In each aiming drive of the water cannon, a gearmotor lies beside the worm that it turns. Their shafts are parallel, 57 mm apart, both 12 mm in diameter with a flat 1 mm deep, and must turn at the same speed, at most 110 rpm. Torque is 3.3 N m, with peaks of 6.2 N m, in both directions. When someone cranks by hand, the drive runs backwards.

The closed case leaves a radius of 31.5 mm round each shaft and 27 mm along it. Grease, no water. There are two drives on a robot, and both shafts of each should carry the same part: 240 a year.

Equal speed at 57 mm means two equal gears of 57 mm pitch diameter. Module 1.5 with 38 teeth gives exactly that, and the 60 mm tip circle clears the case by 1.5 mm.

Peak tooth force is 6.2 / 0.0285 = 218 N. On a 10 mm face the root stress is about 218 / (10 × 1.5 × 0.38) = 38 MPa, so C45 needs no hardening. Each gear's teeth are cut 0.12 mm thin, and the 0.24 mm of backlash keeps the pair free in a machined case.

A hub 26 mm across doubles the length to 20 mm. It steadies the gear on its shaft and gives room for an M5 set screw beside the teeth, which bears on the shaft's flat and carries torque both ways.

The blank is turned and reamed to 12 mm in the same chucking, so the teeth run true when hobbed from the bore. Zinc protects it, with the bore masked.

The model, in CadQuery:

```python
"""Spur gear."""

import math
import cadquery as cq


def polar(at, length, angle):
    return (at[0] + length * math.cos(math.radians(angle)), at[1] + length * math.sin(math.radians(angle)))


SHAFT_D = 12
SPUR_M, SPUR_TEETH, SPUR_W, SPUR_L = 1.5, 38, 10, 20


def gear_face(module, teeth, pitch_r, backlash):
    """Involute teeth of 20 degrees, one of them on +x."""
    pressure = math.atan(math.tan(math.radians(20)) * 2 * pitch_r / (module * teeth))
    base, root, tip = pitch_r * math.cos(pressure), pitch_r - 1.25 * module, pitch_r + module
    involute = lambda a: math.tan(a) - a
    half = lambda r: math.degrees(math.pi / 2 / teeth - backlash / 2 / pitch_r + involute(pressure) - involute(math.acos(min(base / r, 1))))
    at = lambda r, side, n: polar((0, 0), r, n * 360 / teeth + side * half(r))
    profile = cq.Workplane("XY").moveTo(*at(root, -1, 0))
    for k in range(teeth):
        if k:
            profile = profile.lineTo(*at(root, -1, k))
        profile = (
            profile.threePointArc(at(pitch_r, -1, k), at(tip, -1, k))
            .lineTo(*at(tip, 1, k))
            .threePointArc(at(pitch_r, 1, k), at(root, 1, k))
        )
    return profile.close()


SPUR_BACKLASH = 0.12
SPUR_R = SPUR_M * SPUR_TEETH / 2
SPUR_HUB = 13
SET_SCREW_Z = 15

hub = cq.Workplane("XY").circle(SPUR_HUB).extrude(SPUR_L)
set_screw = cq.Workplane("YZ", origin=(3, 0, SET_SCREW_Z)).circle(5 / 2).extrude(SPUR_HUB - 3 + 1)  # M5

gear = (
    gear_face(SPUR_M, SPUR_TEETH, SPUR_R, SPUR_BACKLASH)
    .extrude(SPUR_W)
    .union(hub)
    .faces(">Z")
    .workplane(origin=(0, 0, 0))
    .hole(SHAFT_D)
)
gear = gear.faces(">Z").edges(cq.selectors.RadiusNthSelector(0)).chamfer(0.4)
gear = gear.faces(">Z").edges(cq.selectors.RadiusNthSelector(-1)).chamfer(0.5)
gear = gear.cut(set_screw)

result = gear
```
